Bottom plate of a coffee press filter. The mesh lies on it; it keeps the mesh from sagging when the plunger is lifted, and the user grips it to unscrew the filter.

Heights are from the face that carries the mesh.
- Glass: bore 94.5 to 95.5 mm. The plate must never scrape it.
- Mesh: flat to about 41 mm radius, then rising at 40°.
- Above the mesh, a backing plate has its holes between 14 and 38 mm radius. Leave them as open as you can.
- Centre stud: a 9.5 mm head whose upper face lies at −1.1 mm, and a hexagon neck 7 mm across flats. Once fixed, the stud has an 8.8 mm collar from −0.5 mm up to the datum. It must turn with this plate.
- Nothing below −5 mm.

Lifting loads it with up to 33 N. Hot coffee, bare fingers. 100,000 wanted each year.

Thin stainless 304, 0.6 mm, is blanked, pressed, pierced and polished. Four windows from 13.3 to 38 mm radius leave spokes 11 mm wide, which support the mesh yet let most of the flow through.

Flat spokes of this sheet would bend easily, so each has a rib 5.5 mm wide, pressed 0.5 mm down. The ribs merge into a hub at the same depth. That sunken hub makes room for the stud's collar, whose top then lies flush under the mesh. The hole is a hexagon of 7.2 mm: the neck drops in with 0.1 mm a side and cannot spin when the filter is unscrewed.

The rim turns up at 40° with the mesh, which stiffens the ring. At 89.2 mm across it clears the smallest bore by 2.65 mm a side. Outer window corners have 4 mm radii, and the trimmed edge of the rim is blunted by 0.3 mm for the fingers.

CAD program (CadQuery, mm):

```python
"""Cross plate. Z counts from the underside of the stud's head, so the face that carries the mesh is at Z = 2.9."""

from math import cos, hypot, radians, sin, sqrt, tan
import cadquery as cq

SHEET = 0.6
TRIM, BLUNT = 3, 0.3  # stock on a drawn rim; how much of the cross plate's trimmed point is ground off in polishing
HEAD_H = 1.8
HEX_AF = 7.2
COLLAR_H = 0.5
RIB_W, RIB_END, RIB_DEPTH, RIB_BLEND, RIB_SLOPE, RIB_RADIUS = 5.5, 38.5, COLLAR_H, 14, 25, 1.5
CROSS_Z = HEAD_H + RIB_DEPTH
CROSS_D, CROSS_FLOOR, CROSS_BEND, CROSS_ANGLE = 89.2, 43, 4, 40
SPOKES = 4
SPOKE_W = 11
WINDOW_IN, WINDOW_OUT, WINDOW_CORNER, WINDOW_TIP = 13.3, 38, 4, 0.6


def ray(length, angle):
    return cq.Vector(length * cos(radians(angle)), length * sin(radians(angle)))


def rib_outline(level, inset):
    """The four ribs and their blends, drawn in by the inset."""
    half = RIB_W / 2 - inset
    blend = RIB_BLEND + inset
    root = half + blend
    end = RIB_END - inset - half
    middle = root - blend / sqrt(2)
    outline = cq.Workplane("XY", origin=(0, 0, level)).moveTo(root, -half)
    for spoke in range(SPOKES):
        along, across = ray(1, 90 * spoke), ray(1, 90 * spoke + 90)
        near = along * end - across * half
        far = along * end + across * half
        back = along * root + across * half
        outline = (
            outline.lineTo(near.x, near.y)
            .threePointArc(along * (end + half), far)
            .lineTo(back.x, back.y)
            .threePointArc((along + across) * middle, along * half + across * root)
        )
    return outline.close().val()


def emboss(level, inset):
    run = RIB_DEPTH / tan(radians(RIB_SLOPE))
    wires = [rib_outline(level, inset), rib_outline(level - RIB_DEPTH, inset + run)]
    return cq.Workplane(obj=cq.Solid.makeLoft(wires))


def round_ribs(plate, level):
    """Round the level edges at the top and bottom of an emboss."""
    reach = RIB_END + 1
    around = cq.selectors.BoxSelector(
        (-reach, -reach, level - RIB_DEPTH - 0.05), (reach, reach, level + 0.05), boundingbox=True
    )
    return (
        plate.edges(around)
        .filter(lambda e: e.BoundingBox().zlen < RIB_DEPTH / 2)
        .fillet(RIB_RADIUS)
    )


def cross_form():
    """The cross plate as pressed, before it is trimmed and pierced."""
    corner = cq.Vector(CROSS_FLOOR, CROSS_Z)
    rim = corner + ray((CROSS_D / 2 - CROSS_FLOOR) / cos(radians(CROSS_ANGLE)) + TRIM, CROSS_ANGLE)
    rim_top = rim + ray(SHEET, CROSS_ANGLE + 90)
    bend = corner + cq.Vector(-CROSS_BEND * tan(radians(CROSS_ANGLE / 2)), CROSS_BEND)
    inner = CROSS_BEND - SHEET
    bend_top = bend + ray(inner, CROSS_ANGLE - 90)
    plate = (
        cq.Workplane("XZ")
        .moveTo(0, CROSS_Z)
        .lineTo(bend.x, CROSS_Z)
        .threePointArc(bend + ray(CROSS_BEND, CROSS_ANGLE / 2 - 90), bend + ray(CROSS_BEND, CROSS_ANGLE - 90))
        .lineTo(rim.x, rim.y)
        .lineTo(rim_top.x, rim_top.y)
        .lineTo(bend_top.x, bend_top.y)
        .threePointArc(bend + ray(inner, CROSS_ANGLE / 2 - 90), bend + ray(inner, -90))
        .lineTo(0, CROSS_Z + SHEET)
        .close()
        .revolve(360, (0, 0, 0), (0, 1, 0))
    )
    # the four ribs and the hub are one emboss: its underside, then its hollow
    plate = round_ribs(plate.union(emboss(CROSS_Z, 0)), CROSS_Z)
    hollow = emboss(CROSS_Z + SHEET, SHEET * tan(radians(RIB_SLOPE / 2)))
    return round_ribs(plate.cut(hollow), CROSS_Z + SHEET)


def windows(height):
    length = 2 * (WINDOW_OUT + 1)
    return (
        cq.Workplane("XY")
        .circle(WINDOW_OUT)
        .circle(WINDOW_IN)
        .extrude(height)
        .cut(cq.Workplane("XY").rect(length, SPOKE_W).extrude(height))
        .cut(cq.Workplane("XY").rect(SPOKE_W, length).extrude(height))
        .edges("|Z")
        .filter(lambda e: hypot(e.Center().x, e.Center().y) > WINDOW_OUT - 1)
        .fillet(WINDOW_CORNER)
        .edges("|Z")
        .filter(lambda e: hypot(e.Center().x, e.Center().y) < WINDOW_IN + 1)
        .fillet(WINDOW_TIP)
    )


point_z = (
    CROSS_Z
    + (CROSS_D / 2 - CROSS_FLOOR) * tan(radians(CROSS_ANGLE))
    + SHEET / cos(radians(CROSS_ANGLE))
)
plate = (
    cross_form()
    .intersect(cq.Workplane("XY").circle(CROSS_D / 2).extrude(point_z - BLUNT))
    .cut(windows(2 * CROSS_Z))
    .cut(cq.Workplane("XY").polygon(6, HEX_AF / cos(radians(30))).extrude(2 * CROSS_Z))
)

result = plate
```
